At the elbows, knees, ankles and hips of a child-size heated manikin, the lower limb turns on a 12 mm journal. Design the piece that ties this journal to the upper limb from outside.

Measure from the pivot axis. The upper shell has two M5 inserts in line, 23 and 43 mm from the axis. At elbows, knees and ankles they sit in the flat floor of a pocket 28.6 mm wide, whose far end is round about the outer insert. It is 6 to 12 mm deep at the inserts, but the limb rounds away beside them, and leaves 2 mm at the front edge on the outside of the elbow. At the hips they sit in a bare tongue 28 mm wide, and the thigh in front of it and behind it is cut back 7 mm deeper than the tongue's face, so that the leg can swing. Floor and tongue are level with the washer under the piece. The lower shell leaves a radius of 14.5 mm free round the pivot.

The journal runs in a flanged bush: 14 mm outside, body 2 mm long, flange 20 × 1 mm. On the flange stand another 4.1 mm of washer, spring and a 20 mm screw head. The spring presses with 970 N, at the hips 1500 N, and friction turns the piece with 4.2 N m.

Clothing slides over it, so nothing may stand out more than 0.5 mm. The air is humid. We need 84 a year.

The pocket nearly draws the outline: a round-ended bar 28 mm wide and 71 mm long, 7 mm thick to take the pivot's recess. It clears the pocket by 0.3 mm a side and the lower shell by 0.5.

On the plain curve of the limbs it would not lie flush. At its front edge the face would stand out of the skin by about 2 mm at the knees, 3 at the ankles and 4.5 at the elbows, and at its upper end by about 8 over the chest at the hips, where 0.5 is allowed. It stands 14 mm over the gaps that let the joints move: the cut in the thigh, and the openings in the crook of the elbow, behind the knee and at the ankle. So I ask the designer of the shells to raise the skin of both by these 2, 3, 4.5 and 8 mm, level with the bar's face wherever there is skin beside it, and to run it out in a ramp three times as long as it is high: 6, 9, 13.5 and 24 mm. The skin rises along the pivot axis only, so the pocket and the cuts between the shells keep their outlines, and the joints their range. Beside skin, only the screw heads then stand out, by less than 0.5 mm. The gaps stay open, for the bar sweeps through the cut in the thigh at every step. Each manikin therefore gets a thin stretch-knit suit, which is drawn tight under the clothing and carries it across them; it is worn in the unclothed run too, so that its insulation drops out.

I mill it from aluminium 6061 flat bar. Every recess opens on the outer face, so one clamping does nearly all.

The pivot recess is 20.4 mm wide and 5 mm deep, and swallows flange, washer, spring and screw head to within 0.1 mm. The 2 mm floor left under it matches the bush's body. It is squeezed between the flange and the washer below, so it hardly bends. The 14 mm hole is reamed to grip the bush.

Friction loads the screws as a couple: 4.2 N m / 20 mm = 210 N each, little for an M5. Their recesses, 15.5 × 3.5 mm, take a wide washer, and the button heads end 0.45 mm proud. A 1.5 mm chamfer round the outer edge lets cloth slide. Paint matches the skin.

The part in CadQuery (millimetres):

```python
"""Link."""

import cadquery as cq

LINK_R, LINK_T, LINK_SCREWS = 14, 7, (23, 43)
LINK_EDGE, LINK_BORE, CAP_BORE, CAP_DEPTH, WASHER_BORE, WASHER_DEPTH = 1.5, 14, 20.4, 5, 15.5, 3.5

link = (
    cq.Workplane("XY")
    .center(0, LINK_SCREWS[1] / 2)
    .slot2D(LINK_SCREWS[1] + 2 * LINK_R, 2 * LINK_R, 90)
    .extrude(-LINK_T)  # z = 0 is the face to which the skin of the shells is to be raised
    .faces(">Z")
    .edges()
    .chamfer(LINK_EDGE)
    .faces(">Z")
    .workplane(origin=(0, 0, 0))
    .cboreHole(LINK_BORE, CAP_BORE, CAP_DEPTH)
    .pushPoints([(0, up) for up in LINK_SCREWS])
    .cboreHole(5.5, WASHER_BORE, WASHER_DEPTH)
)

result = link
```
